In each pole of a three-pole, 2000 A draw-out circuit breaker, a conductor leads from the moving contact's braids to sprung fingers in the cradle. Measured forward from the mouth of the fingers' pocket, which is 64 x 23, a current sensor with a window of 61 x 21 covers 11 to 34, a copper fixing block 60 wide is brazed on top from 46 to 62, and 14 braids 8.4 thick, in two rows of seven, are welded on ahead of it. Inside the mouth the fingers press from 4.2 to 8.2, and close to 18 apart when empty; current may still flow during the first 8 of withdrawal, while at 35 out at least 14 of air must part conductor and fingers. The yearly need is 75,000.

The sensor's window and the fingers suit a plain bar of 60 x 20, which is sawn from stock copper with no other shaping but its rear edges. Its 1,200 mm² carry 2000 A at 1.7 A/mm². Over 99 mm the resistance is 0.0175 x 0.099 / 0.0012 = 1.4 µΩ, a loss of 6 W.

The length has reasons at both ends. Forward it reaches 80 from the pocket's mouth, which leaves 18 ahead of the block for two rows of braid, 16.8 together. Rearward it enters by 19. With 8 withdrawn, its flat faces still end 8.5 inside the mouth and cover the fingers' pads. At 35 out it stands 16 clear, where 14 are asked for.

The rear end is chamfered by 2.5 all round. Its nose is then 15 high and enters between fingers 18 apart, even when the bar stands 1.5 too high or too low, which is all that the mouth allows.

The bar is silvered, because bare copper would oxidise under the fingers and heat the joint.

CAD program (FreeCAD, mm):

```python
"""Lower bar.

The origin is the middle of the bar's rear end; y runs rearward and z up, so the mouth of the fingers' pocket is at y = -19.
BAR_END and BAR_FRONT are measured back from the breaker's face.
"""

import FreeCAD as App
import Part
from FreeCAD import Vector


def span(middle, size):
    return (middle - size / 2, middle + size / 2)


BAR_W = 60
BAR_T = 20
BAR_END, BAR_FRONT, BAR_CHAMFER = 319, (220, 262), 2.5


def block(x, y, z):
    return Part.makeBox(x[1] - x[0], y[1] - y[0], z[1] - z[0], Vector(x[0], y[0], z[0]))


def make_bar(row):
    bar = block(span(0, BAR_W), (BAR_FRONT[row] - BAR_END, 0), span(0, BAR_T))
    end_edges = [e for e in bar.Edges if abs(e.CenterOfMass.y) < 1e-6]
    return bar.makeChamfer(BAR_CHAMFER, end_edges)


result = make_bar(0)
Part.show(result)
```
